- The part carries a drone motor's bell and clamps the propeller on it.
- Zero is the top face of the upper bearing; up is positive, mm.
- Bearings: 6 bore, inner rings 7.6 outside, at 0 to -4 and -12.5 to -16.5. The finished rotor must slide in and out by hand.
- Bell: 6.00 bore, 3.7 long, its underside at 1.3 and its propeller seat at 5. It must not turn or slip on the shaft.
- Propellers: 5.1 bore, hubs 6 to 10 high, under an M5 lock nut 7.1 high.
- Below the lower bearing a 10 mm hole in the arm is free.
- Loads: 40 N of thrust upward and 1,200 N of nut clamping. Drive torque goes from bell to propeller directly.
- Up to 14,200 rpm, outdoors, with crashes. 12,000 a year.

A thin shaft that takes crashes and carries bearings wants hard, rust-resistant steel. I turn 420 stainless soft, harden it, then grind the seats.

The journal is 5.995 mm, free by 0.005 in the bearings. A 7.6 mm collar, 1.3 mm high, stands on the upper inner ring and stops the bell. Above it the seat is 6.03 mm, a 0.03 mm press.

The shaft then drops to M5. Thread starts 4 mm above the propeller seat, so the nut grips a 6 mm hub. The end is 20 mm above the seat, which leaves 2.9 mm past the nut on a 10 mm hub.

A 2.5 mm bore runs right through to save mass. Its foot is tapped M3 for 7 mm, for a screw and washer that carry the thrust into the lower inner ring. The shaft stands 0.15 mm below that bearing, which sets the end play. At the M5 thread the clamping gives 1,200 / 9.3 = 130 MPa, low for hardened steel.

The model, in build123d:

```python
"""Motor shaft. z = 0 is the top of the arm; the brief's zero, the top face of the upper bearing, is at z = 17."""

from build123d import *

M3_CORE = 2.5
TUBE_TOP = 17
BEARING_SINK = 0.5
BELL_TOP = 22
CEILING_Z = 18.3
SHAFT_D, PROP_SHAFT_D, COLLAR_D, SHAFT_TOP = 6, 5, 7.6, 42  # M5 propeller thread
SHAFT_PRESS, JOURNAL_PLAY, END_PLAY = 0.03, 0.005, 0.15  # the rotor slides into its bearings by hand
END_THREAD = 7
SHAFT_Z = BEARING_SINK - END_PLAY
LEAD_IN = 0.3
UP = (Align.CENTER, Align.CENTER, Align.MIN)


def turned(points):
    """The section (radius, z) of a round piece."""
    with BuildSketch(Plane.XZ) as sketch:
        with BuildLine():
            Polyline(points, close=True)
        make_face()
    return sketch.sketch


JOURNAL_R, SHAFT_SEAT_R, SHAFT_SEAT_TOP = (SHAFT_D - JOURNAL_PLAY) / 2, (SHAFT_D + SHAFT_PRESS) / 2, BELL_TOP - 0.2
SHAFT_OUTSIDE = [(JOURNAL_R - LEAD_IN, SHAFT_Z), (JOURNAL_R, SHAFT_Z + LEAD_IN), (JOURNAL_R, TUBE_TOP), (COLLAR_D / 2, TUBE_TOP), (COLLAR_D / 2, CEILING_Z),
                 (SHAFT_SEAT_R, CEILING_Z), (SHAFT_SEAT_R, SHAFT_SEAT_TOP - 0.5), (PROP_SHAFT_D / 2, SHAFT_SEAT_TOP),
                 (PROP_SHAFT_D / 2, SHAFT_TOP - 0.5), (PROP_SHAFT_D / 2 - 0.5, SHAFT_TOP)]

with BuildPart() as shaft:
    revolve(turned([(0, SHAFT_Z), *SHAFT_OUTSIDE, (0, SHAFT_TOP)]), Axis.Z)
    Cylinder(M3_CORE / 2, SHAFT_TOP, align=UP, mode=Mode.SUBTRACT)
    with Locations((0, 0, SHAFT_Z)):
        Cylinder(1.5, END_THREAD, align=UP, mode=Mode.SUBTRACT)  # M3

result = shaft.part
```
